We need the small gear of a compound pair in a servo's gear train. It turns on a fixed, hardened shaft of 2.99 mm, between two thrust faces. Call the lower face z = 0; the upper is at 6.3, and the pair should float 0.2 endwise.

It is driven by a brass wheel whose web, 2 mm thick with a 6 mm hole, sits from z = 0.2 to 2.2 and must be fixed to it for good. The wheel itself must not rub on the lower face.

It drives a hardened wheel of 60 teeth, module 0.4, 20°, shift -0.3, on an axis 15 mm away, from z = 3.1 to 6.1. Stall torque is 0.56 N m in both directions, and the free speed is 527 rpm. Grease is put in once, at assembly. Yearly need: 10,000.

At 15 mm centres and module 0.4 the pair has 75 teeth, which leaves 15 here. A shift of +0.3 thickens their roots and matches the wheel's -0.3.

Stall puts 0.56 / 0.003 = 187 N on 3 mm of face. With a form factor of about 3 that is 3 x 187 / (3 x 0.4) = 470 MPa, too much for brass. The pinion is turned and hobbed from 16MnCr5, then case-hardened and ground.

The full teeth are 4 mm long, so in the middle of the float they reach past the wheel at both ends. Below them the same teeth run on, cut down to 6.05 mm across. Pressed through the 6 mm hole, they bite into the brass and carry the torque without a key. They stand 0.1 mm out of the web, so hard steel meets the thrust face. The total length is 6.1 mm.

The bore is ground to 3.01 mm and runs on the shaft over the full length.

The part in CadQuery (millimetres):

```python
"""Pinion B, drawn upside down: z = 0 is its upper end, at 6.2 in the brief's heights in the middle of the float, and z runs down from there."""

import math
import cadquery as cq

LEAD_IN = 0.3
MODULE, TEETH, SHIFT, FACE, BACKLASH, SINK, PRESSURE = 0.4, 15, 0.3, 4, 0.015, 0, 20
SHAFT_BORE = 3
BORE_CHAMFER = 0.15
STUB_D, STUB_PRESS, THRUST_H = 6, 0.05, 0.1  # the shortened teeth bite into the brass wheel
PINION_BORE = SHAFT_BORE + 0.01
HAT_ROOF = 2

tip_d = MODULE * (TEETH + 2 + 2 * SHIFT)
root_d = tip_d - 4.5 * MODULE - 2 * SINK


def polar(radius, angle):
    return radius * math.cos(angle), radius * math.sin(angle)


def end_chamfer(diameter, z):
    """The ring that a lead-in takes off the ends of teeth."""
    return (
        cq.Workplane("XZ")
        .polyline([(diameter / 2 - LEAD_IN, z), (diameter / 2 + LEAD_IN, z - 2 * LEAD_IN), (diameter / 2 + LEAD_IN, z)])
        .close()
        .revolve(360, (0, 0, 0), (0, 1, 0))
    )


def gear_outline():
    """Involute teeth, the first on +x."""
    pressure = math.radians(PRESSURE)
    pitch_r = MODULE * TEETH / 2
    base_r, root_r, tip_r = pitch_r * math.cos(pressure), root_d / 2, tip_d / 2
    thickness = MODULE * (math.pi / 2 + 2 * SHIFT * math.tan(pressure)) - BACKLASH
    start_r, step = max(base_r, root_r), 2 * math.pi / TEETH

    def half_angle(r):
        roll = math.acos(min(base_r / r, 1))
        return thickness / (2 * pitch_r) + math.tan(pressure) - pressure - math.tan(roll) + roll

    radii = [start_r + (tip_r - start_r) * (k / 4) ** 1.5 for k in range(5)]
    foot = half_angle(start_r)
    outline = cq.Workplane("XY").moveTo(*polar(root_r, -foot))
    for k in range(TEETH):
        turn = k * step
        rising = [polar(r, turn - half_angle(r)) for r in radii]
        falling = [polar(r, turn + half_angle(r)) for r in reversed(radii)]
        outline = (
            outline.lineTo(*rising[0])
            .spline(rising[1:], includeCurrent=True)
            .threePointArc(polar(tip_r, turn), falling[0])
            .spline(falling[1:], includeCurrent=True)
            .lineTo(*polar(root_r, turn + foot))
            .threePointArc(polar(root_r, turn + step / 2), polar(root_r, turn + step - foot))
        )
    return outline.close()


stub_d = STUB_D + STUB_PRESS
seat = HAT_ROOF
bore = PINION_BORE

top = FACE + seat + THRUST_H
around_stub = (
    cq.Workplane("XY")
    .workplane(offset=FACE)
    .circle(tip_d)
    .circle(stub_d / 2)
    .extrude(top - FACE)
)
pinion = (
    gear_outline()
    .extrude(top)
    .cut(around_stub)
    .cut(end_chamfer(stub_d, top))
    .faces(">Z")
    .workplane(origin=(0, 0, 0))
    .hole(bore)
    .faces(">Z")
    .edges(cq.selectors.RadiusNthSelector(0))
    .chamfer(BORE_CHAMFER)
)

result = pinion
```
